Behind a robot's cabinet, the operator panel's wires end at a socket in a lid. We need the case under that lid, 1,500 a year.

Positions are in mm from the middle of the lid, x across and y up; depth counts from the cabinet sheet.

1. Apart from a grip on its top edge, the lid is flat, 190 by 150 with corners of radius 6. Its inner face lies at depth 92.
2. Four bought hexagon posts carry the lid at x = ±81, y = ±61. They are 75 long, 7 across flats, with M4 studs 8 long.
3. The 1.9 mm cabinet sheet has 4.5 mm holes at x = ±60, y = −60 and −36.
4. The wires come through the sheet at x = 38, y = −44, in a bundle of about 6 mm.
5. It carries the lid and the pull of a hand on the cable, in dry rooms.
6. The side at x = −95 has two 4 mm holes at y = 25, at depths 12 and 50.

An open case with bosses and holes in its floor suits injection moulding, and ABS is tough enough for hand loads. It is drawn off one core: all walls are 3 mm and lean by 1°, so the outside is 1.6 mm smaller per side at the floor than at the rim. The rim matches the lid's 190 by 150 mm.

The posts bridge most of the depth, so the moulded bosses only rise to 17 mm. They are 8 mm thick at the top and tapped M4, 12 mm deep, which takes the whole 8 mm stud. Bosses up to the lid would need long, thick drafted columns that sink.

The floor has four 4.5 mm screw holes and a 16 mm hole for the wires, all formed by the core. Two 4 mm holes in one side are drilled afterwards, which saves a slide in the mould. The inside corner between floor and sides has a radius of 1.25 mm, and so has the foot of each boss. A sideways pull on the cable bends the bosses there, and in a sharp corner ABS cracks first.

CAD program (CadQuery, mm):

```python
"""Junction box."""

import cadquery as cq

PITCH = {2: 0.4, 2.5: 0.45, 3: 0.5, 4: 0.7, 5: 0.8, 6: 1, 8: 1.25, 10: 1.5, 12: 1, 14: 1.5, 16: 1.5}  # M12 to M16 are the fine threads of sockets and plugs
CLEAR = {2: 2.4, 2.5: 2.9, 3: 3.4, 4: 4.5, 5: 5.5, 6: 6.6, 8: 9, 10: 12}
COVER_WALL = 2.5
COVER_FILLET = COVER_WALL / 2


def corners(a, b, x=0, y=0):
    return [(x - a, y - b), (x + a, y - b), (x + a, y + b), (x - a, y + b)]


BLUE_BOX = (190, 150, 92)
BLUE_SPOTS = corners(60, 12, 0, -48)
BLUE_WAY = (38, -44)
LID_SPOTS, LID_POST = corners(BLUE_BOX[0] / 2 - 14, BLUE_BOX[1] / 2 - 14), 75
LID_BOSS = BLUE_BOX[2] - LID_POST
BLUE_SIDE_HOLES = [(0, 12), (0, 50)]


def pilot_hole(d, depth):
    """Size and depth of the drilling for a tapped hole."""
    return round(d - PITCH[d] + 0.01, 1), depth + 2.5 * PITCH[d]


def tapered_block(width, height, radius, depth):
    """A rounded block that narrows by 1 degree from the rim of the box downwards."""
    profile = cq.Sketch().rect(width, height).vertices().fillet(radius)
    rim = cq.Plane((0, 0, BLUE_BOX[2]), (1, 0, 0), (0, 0, -1))
    return cq.Workplane(rim).placeSketch(profile).extrude(depth, taper=1)


def junction_box_skin():
    return tapered_block(*BLUE_BOX[:2], 6, BLUE_BOX[2]).faces("<Z").edges().fillet(4)


def junction_box_moulding():
    width, height, depth = BLUE_BOX
    boss = cq.Solid.makeCone(4.2, 4, LID_BOSS - 3)
    bosses = (
        cq.Workplane("XY", origin=(0, 0, 3))
        .pushPoints(LID_SPOTS)
        .eachpoint(lambda loc: boss.moved(loc), useLocalCoordinates=True)
    )
    case = (
        junction_box_skin()
        .cut(tapered_block(width - 6, height - 6, 3, depth - 3))
        .union(bosses)
    )
    # all round the floor, and at the foot of each boss
    case = case.faces("|Z").faces(">Z[1]").edges().fillet(COVER_FILLET)

    # lid posts
    boss_tops = cq.Workplane("XY", origin=(0, 0, LID_BOSS))
    case = case.copyWorkplane(boss_tops).pushPoints(LID_SPOTS).hole(4, 12)
    case = case.copyWorkplane(boss_tops).pushPoints(LID_SPOTS).hole(*pilot_hole(4, 12))

    floor = cq.Workplane("XY", origin=(0, 0, 3))
    case = case.copyWorkplane(floor).pushPoints(BLUE_SPOTS).hole(CLEAR[4], 3)
    return case.copyWorkplane(floor).pushPoints([BLUE_WAY]).hole(16, 3)


# side holes
side = cq.Workplane(cq.Plane((-BLUE_BOX[0] / 2, 25, 0), (0, -1, 0), (-1, 0, 0)))
case = junction_box_moulding().copyWorkplane(side).pushPoints(BLUE_SIDE_HOLES).hole(4, 6)

result = case
```
